Behind the bearing that carries a robot's forearm, something has to clamp the inner ring against the hub. That is this part.

All from the ring's rear face, forward positive, in mm. The inner ring is 90 bore, 104 outside and 16 wide; the outer ring starts at 116 diameter and stands still. The hub enters from the front, bears on the ring's front face, and its end stops at +3.3. Twelve M4 screws of class 12.9 come back through the hub on an 81.5 circle, with their tips at −3. A coupling 70 across turns along with the hub through the middle. Behind, an 82 mm flange has its front at −8.

Ring and part go in together, before the hub, so they must hold to each other. Bending: 600 N m in service, 1970 at most in a crash. Greased, enclosed. Annual quantity 200.

In a crash the worst screw pulls with at most 4 × 1970 / (12 × 0.0815) = 8.1 kN, close to the 8.5 kN proof load of M4 class 12.9. The threads therefore go into steel, C45, with 6 mm engaged, one and a half diameters. They are tapped right through.

The disc is turned, 9 mm thick in all. Its flange is 100 mm across and 6 thick: it backs the 104 mm inner ring and stays well clear of the outer one, with 2 mm of air to the flange behind. In front a journal 3 mm long enters the bearing. It is ground to 90.02, so the ring presses on and the two go in as one.

The journal ends 0.3 mm short of the hub, so the screws squeeze the ring and not the two steel parts. A 73 mm bore passes the coupling with 1.5 mm all round.

The model, in OpenSCAD:

```openscad
// Bearing disc. z points forward, and the inner ring's rear face lies at z = 10.

$fn = 96;

PRESS = 0.02;
LEAD = 0.6;  // lead-in chamfers

J4_BEARING = [90, 130, 16];
J4_OUTPUT_X = -140;
J4_BEARING_X = -150;
HUB_BORES = [73, 89];
DISC_THICK = J4_OUTPUT_X - J4_BEARING_X;
DISC_BACK = 4;
DISC_FRONT = DISC_THICK + 3;
NIP_PCD = 81.5;
NIP_COUNT = 12;
NIP_D = 4;
eps = 1;

// The turned disc, with every square outer corner chamfered.
module turned() {
    rim = J4_BEARING[0] / 2 + 5;
    seat = (J4_BEARING[0] + PRESS) / 2;
    bore = HUB_BORES[0] / 2;

    rotate_extrude($fn = 288)
        polygon([
            [bore + LEAD, DISC_BACK],
            [rim - LEAD, DISC_BACK],
            [rim, DISC_BACK + LEAD],
            [rim, DISC_THICK - LEAD],
            [rim - LEAD, DISC_THICK],
            [seat, DISC_THICK],
            [seat, DISC_FRONT - LEAD],
            [seat - LEAD, DISC_FRONT],
            [bore + LEAD, DISC_FRONT],
            [bore, DISC_FRONT - LEAD],
            [bore, DISC_BACK + LEAD]
        ]);
}

// Tapped holes on a pitch circle, straddling the x axis.
module disc_taps() {
    for (k = [0 : NIP_COUNT - 1])
        rotate([0, 0, (k + 0.5) * 360 / NIP_COUNT])
            translate([NIP_PCD / 2, 0, DISC_BACK - eps])
                cylinder(d = NIP_D, h = DISC_FRONT - DISC_BACK + 2 * eps);
}

difference() {
    turned();
    disc_taps();
}
```
